A driverless carrier has a load deck, an 8 mm steel plate, lying on the top edges of a welded steel frame. This part gives the deck a fixing in each inner corner of the frame.

- Two frame walls, each 5 mm thick, meet at a right angle; their top edges are level and carry the deck's weight.
- A countersunk M8 x 25 screw comes down through the deck. Its axis is 12.5 mm from the inner face of each wall, and it reaches 17.2 mm below the top edges.
- In a hard stop, 500 kg slows at 1.3 m/s²: 650 N over four fixings, about 163 N each.
- Cables pass nearby: stay within 40 mm of each wall and 70 mm of the top.
- The deck is taken off for battery service, so the thread is used repeatedly.
- 800 are needed a year.

A 5 mm wall edge can't hold an M8 thread, so the corner needs a solid block. I saw it from 25 mm square S235 bar. With the screw 12.5 mm from both walls, that section lies flat against each of them and welds to both, with the thread in its middle and 8.5 mm of steel round it.

The post is 50 mm long, which gives the welds length down the corner. Its top is flush with the wall edges, so the deck bears on walls and post alike.

The M8 thread is 22 mm deep. The screw uses 17.2 mm of it, more than twice its diameter, and can't bottom. The hole is blind and ends about 28 mm down.

Welding would pull a finished thread out of place. The posts are therefore tapped afterwards, through a jig that sets all four holes together.

The part in FreeCAD (millimetres):

```python
"""Deck post."""

import FreeCAD as App
import Part
from FreeCAD import Vector

DECK_POST = 25
DECK_POST_H = 50
POST_THREAD = 22
PITCH = {3: 0.5, 4: 0.7, 5: 0.8, 6: 1, 8: 1.25, 10: 1.5}


def tapped_hole(size, depth):
    """What drill and tap take out below z = 0: thread, three pitches of core hole, and the drill's point."""
    core, floor = (size - PITCH[size]) / 2, depth + 3 * PITCH[size]
    hole = Part.makeCylinder(size / 2, depth, Vector(0, 0, -depth))
    drilled = Part.makeCylinder(core, floor - depth, Vector(0, 0, -floor))
    point = Part.makeCone(0, core, 0.6 * core, Vector(0, 0, -floor - 0.6 * core))
    return hole.multiFuse([drilled, point]).removeSplitter()


width = DECK_POST
height = DECK_POST_H
thread = 8

bar = Part.makeBox(width, width, height, Vector(-width / 2, -width / 2, -height))
bar = bar.cut(tapped_hole(thread, POST_THREAD)).removeSplitter()

result = bar
Part.show(result)
```
